Two servomotors on a simulator's base share one junction between their own cables and the leads from the cabinet. Sixty of these enclosures are needed a year.

The datum is the centre of four M5 threads, 86 x 30, in a flat steel base plate; y points away from the motors.

- Plate edge at y = 21. Another connector's flange begins at x = -94.
- Toward the motors, a bearing block stands on the plate at each side. The face that it turns to the box runs from (±73, -11.3) to (±89.8, 2.9).
- From the motors, over the top: two 10 mm power cables in M16 x 1.5 elbow glands and two 6 mm feedback cables in M12 x 1.5 elbow glands.
- From the cabinet, along the floor and away from the motors: two power sockets, thread M20 x 1.5, with 28 mm coupling nuts; two signal sockets, thread M16 x 1.5, with 21 mm nuts. Fingers must reach every nut.
- Drives run at 230 V; encoder signals must be kept apart from them.
- Sealed against dust and spills by a flat gasket on the plate, and earthed by an M5 lug.

Four large sockets need walls that hold threads. A folded 3 mm sheet would give an M20 x 1.5 socket two turns; the 6 mm front wall here gives four. So the box is milled from 6061, open at the bottom, with the base plate as its floor.

Three chambers are cut from that side. The middle one, 76 x 24, takes the power cores; a round 24 mm chamber at each end takes the signals. Solid metal stands between them, and the gasket closes all three.

The power sockets sit 50 apart, which leaves 22 between their nuts. Straight ahead of the end chambers, a signal nut would stand only 7 from a power nut, so the ends turn back by 30° and the plugs fan out. The box stays within 170 wide and clears the neighbouring flange. Its back corners are cut off at a slant, which leaves 2.4 to the bearing blocks.

The roof is 4 thick and carries the glands. The inner wall is 12 thick for the M5 earth thread, whose seat is bare metal, so that the lug makes contact. An M5 x 8 screw reaches 7.2 deep through the 0.8 lug, so the thread is 7.5 deep and its core hole 9.9. A wall of 10 would leave only 0.1 behind that hole: the drill's point would break into the power chamber, and a dry screw would let a spill creep in along the thread. The wall of 12 leaves 2.1, or 0.8 at the drill's point, and the screw goes in dry.

CAD program (build123d, mm):

```python
"""Connector box. The motors' cores run through the middle chamber, the signals through the outer ones; the gasket closes all three. The sockets face away from the motors."""

from collections import defaultdict
from typing import NamedTuple
from build123d import *

BOX_W = 42
BOX_H = 32
BOX_FACE = 104
BOX_HEEL = 116
BOX_SPLAY, BOX_WING, POWER_SOCKET_X, SIGNAL_SOCKET_OUT = 30, 38, 25, 15  # its wings turn away, so that fingers pass between the plugs' nuts
BOX_WALL, BOX_FRONT, BOX_BACK, WING_WALL, POWER_ROOM, SIGNAL_ROOM = 4, 6, 12, 5, 76, 24  # its roof, walls and chambers
BOX_PORT_Z = 15
BOX_SCREW_PITCH = (86, 30)
POWER_GLAND_X = 14
PITCH = {3: 0.5, 4: 0.7, 5: 0.8, 6: 1, 8: 1.25, 10: 1.5, 12: 1.5, 16: 1.5, 20: 1.5, 25: 1.5}  # from M12: gland threads
CLEAR = {3: 3.4, 4: 4.5, 5: 5.5, 6: 6.6, 8: 9, 10: 11}
Y = Vector(0, 1, 0)
Z = Vector(0, 0, 1)
UP = (Align.CENTER, Align.CENTER, Align.MIN)


def grid(dx, dy, z=0, x=0, y=0):
    return [(x + i * dx / 2, y + j * dy / 2, z) for i in (-1, 1) for j in (-1, 1)]


def level(points, z):
    return [(*tuple(p)[:2], z) for p in points]


def mirrored(half):
    return [*half, *[(-p[0], *p[1:]) for p in reversed(half)]]


class Bore(NamedTuple):
    """A hole from its mouth. thread: how deep it is tapped, d being the thread's size; sink: the mouth's chamfer or countersink, across."""
    at: Vector
    along: Vector
    d: float
    depth: float
    through: bool = False
    thread: float = 0
    ream: bool = False
    flat: bool = False
    point: bool = False
    sink: float = 0


def drilled(points, along, d, depth, through=True, **more):
    return [Bore(Vector(p), along, d, depth, through, **more) for p in points]


def tapped(points, along, m, thread, through=False):
    return drilled(points, along, m, thread if through else thread + 3 * PITCH[m], through, thread=thread)


def drill(holes):
    """Cuts the holes in the piece that is being built, one pattern for each size."""
    patterns = defaultdict(list)
    for hole in holes:
        patterns[hole._replace(at=None, along=None)].append(Plane(hole.at, z_dir=hole.along))
    for hole, mouths in patterns.items():
        with Locations(*mouths):
            if hole.thread:
                Cylinder(hole.d / 2, hole.thread, align=UP, mode=Mode.SUBTRACT)
            if hole.depth > hole.thread:
                Cylinder((hole.d - (PITCH[hole.d] if hole.thread else 0)) / 2, hole.depth, align=UP, mode=Mode.SUBTRACT)
            if hole.point:
                with Locations((0, 0, hole.depth)):
                    Cone(hole.d / 2, 0, 0.3 * hole.d, align=UP, mode=Mode.SUBTRACT)
            if hole.sink:
                Cone(hole.sink / 2, hole.d / 4, hole.sink / 2 - hole.d / 4, align=UP, mode=Mode.SUBTRACT)


def outline(points, plane=Plane.XY):
    """A sketch through corners (x, y), or (x, y, radius)."""
    with BuildSketch(plane, mode=Mode.PRIVATE) as sketch:
        corners = [tuple(p[:2]) for p in points]
        turn = sum(a[0] * b[1] - a[1] * b[0] for a, b in zip(corners, corners[1:] + corners[:1]))
        Polygon(*(corners if turn > 0 else corners[::-1]), align=None)
        for x, y, radius in (p for p in points if len(p) == 3):
            corner = sketch.vertices().sort_by_distance((x, y, 0))[0]
            fillet(corner, radius) if radius > 0 else chamfer(corner, -radius)
    return sketch.sketch


def rounded_box(x0, x1, y0, y1, r, plane=Plane.XY):
    with BuildSketch(plane, mode=Mode.PRIVATE) as sketch:
        with Locations(((x0 + x1) / 2, (y0 + y1) / 2)):
            RectangleRounded(x1 - x0, y1 - y0, r)
    return sketch.sketch


def spot(place, *point):
    return (place * Pos(*point)).position


def way(place, direction):
    return spot(place, direction) - place.position


WING = Pos(BOX_FACE / 2, BOX_W / 2) * Rot(0, 0, -BOX_SPLAY)  # x along the wing's face, y out of it
BOX_OUTLINE = mirrored([(BOX_FACE / 2, BOX_W / 2, 4), (spot(WING, BOX_WING, 0, 0).X, spot(WING, BOX_WING, 0, 0).Y, 6), (BOX_HEEL / 2, -BOX_W / 2, 4)])
BOX_SCREWS = grid(*BOX_SCREW_PITCH)
POWER_CHAMBER = (-POWER_ROOM / 2, POWER_ROOM / 2, BOX_BACK - BOX_W / 2, BOX_W / 2 - BOX_FRONT, 6.5)
SIGNAL_CHAMBERS = mirrored([tuple(spot(WING, SIGNAL_SOCKET_OUT, -WING_WALL - SIGNAL_ROOM / 2, 0))])
POWER_SOCKETS = tapped(mirrored([(POWER_SOCKET_X, BOX_W / 2, BOX_PORT_Z)]), -Y, 20, BOX_FRONT + 2, True)
SIGNAL_SOCKETS = [hole for at, along in zip(mirrored([tuple(spot(WING, SIGNAL_SOCKET_OUT, 0, BOX_PORT_Z))]), mirrored([tuple(way(WING, -Y))]))
                  for hole in tapped([at], Vector(along), 16, WING_WALL + 4, True)]
POWER_GLANDS = tapped(mirrored([(POWER_GLAND_X, 0, BOX_H)]), -Z, 16, BOX_WALL, True)
SIGNAL_GLANDS = tapped(level(SIGNAL_CHAMBERS, BOX_H), -Z, 12, BOX_WALL, True)
BOX_EARTH = tapped([(0, -BOX_W / 2, BOX_PORT_Z)], Y, 5, 7.5)  # blind, so that no spill creeps in along the screw
BOX_HOLES = drilled(BOX_SCREWS, Z, CLEAR[5], BOX_H) + BOX_EARTH + POWER_GLANDS + SIGNAL_GLANDS + POWER_SOCKETS + SIGNAL_SOCKETS


def box_chambers():
    return [rounded_box(*POWER_CHAMBER), *[disc(SIGNAL_ROOM, x, y) for x, y, _ in SIGNAL_CHAMBERS]]


def disc(d, x=0, y=0):
    with BuildSketch(mode=Mode.PRIVATE) as sketch:
        with Locations((x, y)):
            Circle(d / 2)
    return sketch.sketch


with BuildPart() as piece:
    extrude(outline(BOX_OUTLINE), BOX_H, dir=Z)
    for chamber in box_chambers():
        extrude(chamber, BOX_H - BOX_WALL, mode=Mode.SUBTRACT)
    drill(BOX_HOLES)

result = piece.part
```
